- Covers the top of a robot's tower round the opening where the camera mast rises.
- Datum: centreline and the seam plane between the front and rear shells.
- Tower outline at the top: front edge 99 mm ahead of the seam, rear edge 205 behind it. Half widths are 176 at the front, 181 at the seam and 170 at the rear. The shells' corners are R16 in front and R35 behind.
- Crown plate underneath: flat metal, open under the head's foot, 300 mm wide, from 92 ahead to 190 behind, with M4 threads at ±128 mm, 5 mm ahead and 115 behind.
- Mast: 208 x 120 mm, centred 90 mm behind the seam, rising 750 mm. A window stands 3 mm out of its right side.
- Head on the mast: its foot is 212 x 124 mm on the same centre. It stops 4 mm above the crown plate, and may overrun by 5 mm.
- Hands lean on it with 75 N. Outside plastics to UL 94 V-0.
- 120 a year.

The crown plate carries the load, so the cap can be a flat sheet: 3 mm black V-0 ABS, routed to the shells' outline, corners included. A laser would melt the edges and drive toxic fumes out of the flame-retardant plastic.

The opening is the one real choice. It has to be wide enough for the head's foot, because an overrun takes the foot 4 mm below the cap's top. It also has to be tight enough round the mast to keep fingers out. At 219 x 131 mm it leaves 5.5 mm round the mast (2.5 beside the window on its right) and 3.5 round the foot, so the head never lands on the cap. A fingertip laid against the mast can still be nipped as the head comes down, for the foot stands 2 mm out all round it. The lift runs its last 60 mm at 10 mm/s, which leaves time to draw back, but hands must stay off the opening while it moves.

Four M4 screws hold it to the crown plate. Their holes are 5.5 mm, which lets the plastic grow: over 256 mm and 15 °C that is 256 x 0.00008 x 15 = 0.3 mm. The same play lets the opening be centred on the mast before tightening.

The part in CadQuery (millimetres):

```python
"""Top cap. The origin is on the centreline and the cap's underside, 20 mm ahead of the seam; y points to the rear."""

import math
import cadquery as cq

WALL = 3  # thickness of the sheet
DRAFT = 3
TOP_Z = 1219
FRONT_Y, SEAM_Y, REAR_Y = -205, 20, 225
TOP_HALF = 181
SLOPE_R = 16
REAR_R = 35
LEAN = 25
KNEE_Z = 948
CAP_ROOM = 5.5  # round the mast; the head sinks into this opening and lands on nothing
FRAME_X = 128
MAST_Y = 50
MAST_W = 205
HOOD_T = 1.5
HOOD_BACK = 170


def slope(degrees):
    return math.tan(math.radians(degrees))


def half(y):
    return TOP_HALF - abs(y - SEAM_Y) * slope(DRAFT)


def mast_opening(room):
    return (
        cq.Workplane("XY", origin=(0, (MAST_Y + HOOD_BACK) / 2, 0))
        .rect(MAST_W + 2 * HOOD_T + 2 * room, HOOD_BACK - MAST_Y + 2 * room)
        .extrude(WALL)
        .edges("|Z")
        .fillet(7)
    )


def make_top_cap():
    front = FRONT_Y + (TOP_Z - KNEE_Z) * slope(LEAN)
    plan = [(half(y), y) for y in (front, SEAM_Y, REAR_Y)] + [(-half(y), y) for y in (REAR_Y, SEAM_Y, front)]
    cap = cq.Workplane("XY").polyline(plan).close().extrude(WALL)
    cap = cap.edges("|Z").edges("<Y").fillet(SLOPE_R)
    cap = cap.edges("|Z").edges(">Y").fillet(REAR_R)
    cap = cap.cut(mast_opening(CAP_ROOM))
    return (
        cap.faces(">Z")
        .workplane(origin=(0, 75, WALL))
        .rarray(2 * FRAME_X, 120, 2, 2)
        .hole(5.5)
    )


result = make_top_cap()
```
